We need the cross member at the patient's end of a trainer's base. It spreads two levelling feet and is welded into the base's long spine.

Take the spine's centre plane and the floor as datum. The spine is 130 wide, with 3 mm walls. Each wall has a notch 50.6 wide, open below and closed at 55 above the floor; the bar passes through both. The feet are 15 high, 34 across, with M8 studs, and screw into 8 mm thick plates that will be welded inside the bar. Put them at least 130 from the centre for sideways stability.

The bar has to go between wheelchair castors 400 apart. Reckon with 400 N on one foot. Patients' shoes will knock against the ends. Yearly need: 200.

The notch fixes the section's outside: 50 wide, from 15 to 55 above the floor. I make it a channel of 3 mm S235, laser-cut and folded, open below so that the foot plates can be welded in and the studs reached.

At 354 long it leaves 23 a side between the castors. The feet then stand at ±137. From there to the spine's wall is 72, so 400 N bends the bar by 29 N·m. The channel's 2,300 mm³ turns that into 13 MPa; the sheet is chosen to match the spine for welding, not for strength.

Over the last 51 at each end the top slopes down to 32 high and folds into a lip that closes the channel. Shoes so meet a slope, not an open sheet edge. The end lips are folded first, while the brake can still reach them.

The part in CadQuery (millimetres):

```python
"""Front crossbar."""

import math
import cadquery as cq

base_under = 15
base_sheet = 3
bar_w, bar_top, bar_slope, bar_tip_z = 50, 55, 51, 32
front_bar_l = 354


def cos(degrees):
    return math.cos(math.radians(degrees))


def sin(degrees):
    return math.sin(math.radians(degrees))


def tan(degrees):
    return math.tan(math.radians(degrees))


def around(center, r, angle):
    """The point at r from center, angle degrees clockwise from straight up."""
    return center[0] + r * sin(angle), center[1] + r * cos(angle)


length = front_bar_l

t, half = base_sheet, bar_w / 2
flat, dip = half - 2 * t, math.degrees(math.atan2(bar_top - bar_tip_z, bar_slope))
knee, tip = length / 2 - bar_slope - 2 * t * tan(dip / 2), length / 2 - t - 0.3
under = (bar_slope - t) * tan(dip) + t / cos(dip) + 0.3 - 2 * t
run = bar_slope / cos(dip) - 2 * t * (tan(dip / 2) + tan(45 - dip / 2))

# Top sheet with the bends along both sides
bend_z = bar_top - 2 * t
left, right = (-flat, bend_z), (flat, bend_z)
bar = (
    cq.Workplane("YZ")
    .moveTo(-half, bend_z)
    .threePointArc(around(left, 2 * t, -45), (-flat, bar_top))
    .lineTo(flat, bar_top)
    .threePointArc(around(right, 2 * t, 45), (half, bend_z))
    .lineTo(half - t, bend_z)
    .threePointArc(around(right, t, 45), (flat, bar_top - t))
    .lineTo(-flat, bar_top - t)
    .threePointArc(around(left, t, -45), (-half + t, bend_z))
    .close()
    .extrude(knee, both=True)
)

# Side flanges, clear of the sloping ends
edge = [
    (knee, bend_z),
    (knee, bend_z - 0.5),
    (tip - (under - 0.5) / tan(dip), bend_z - 0.5),
    (tip, bend_z - under),
    (tip, base_under),
]
side = (
    cq.Workplane("XZ", origin=(0, half, 0))
    .polyline(edge + [(-x, z) for x, z in edge[::-1]])
    .close()
    .extrude(t)
)
bar = bar.union(side).union(side.mirror("XZ"))

# Bend from the top into the slope
bend = (knee, bend_z)
end = (
    cq.Workplane("XZ")
    .moveTo(knee, bar_top)
    .threePointArc(around(bend, 2 * t, dip / 2), around(bend, 2 * t, dip))
    .lineTo(*around(bend, t, dip))
    .threePointArc(around(bend, t, dip / 2), (knee, bar_top - t))
    .close()
    .extrude(flat, both=True)
)

# Slope
x, z = around(bend, t, dip)
edge = [(flat, 0), (flat, 1.5), (half, 3), (half, run)]
slope = (
    cq.Workplane(cq.Plane(origin=(x, 0, z), xDir=(0, -1, 0), normal=(sin(dip), 0, cos(dip))))
    .polyline(edge + [(-x, y) for x, y in edge[::-1]])
    .close()
    .extrude(t)
)

# Lip with its bend
bend = (knee + run * cos(dip), bend_z - run * sin(dip))
middle = (dip + 90) / 2
lip = (
    cq.Workplane("XZ")
    .moveTo(*around(bend, 2 * t, dip))
    .threePointArc(around(bend, 2 * t, middle), around(bend, 2 * t, 90))
    .lineTo(length / 2, base_under)
    .lineTo(length / 2 - t, base_under)
    .lineTo(*around(bend, t, 90))
    .threePointArc(around(bend, t, middle), around(bend, t, dip))
    .close()
    .extrude(half, both=True)
)

end = end.union(slope).union(lip)
result = bar.union(end).union(end.mirror("YZ"))
```
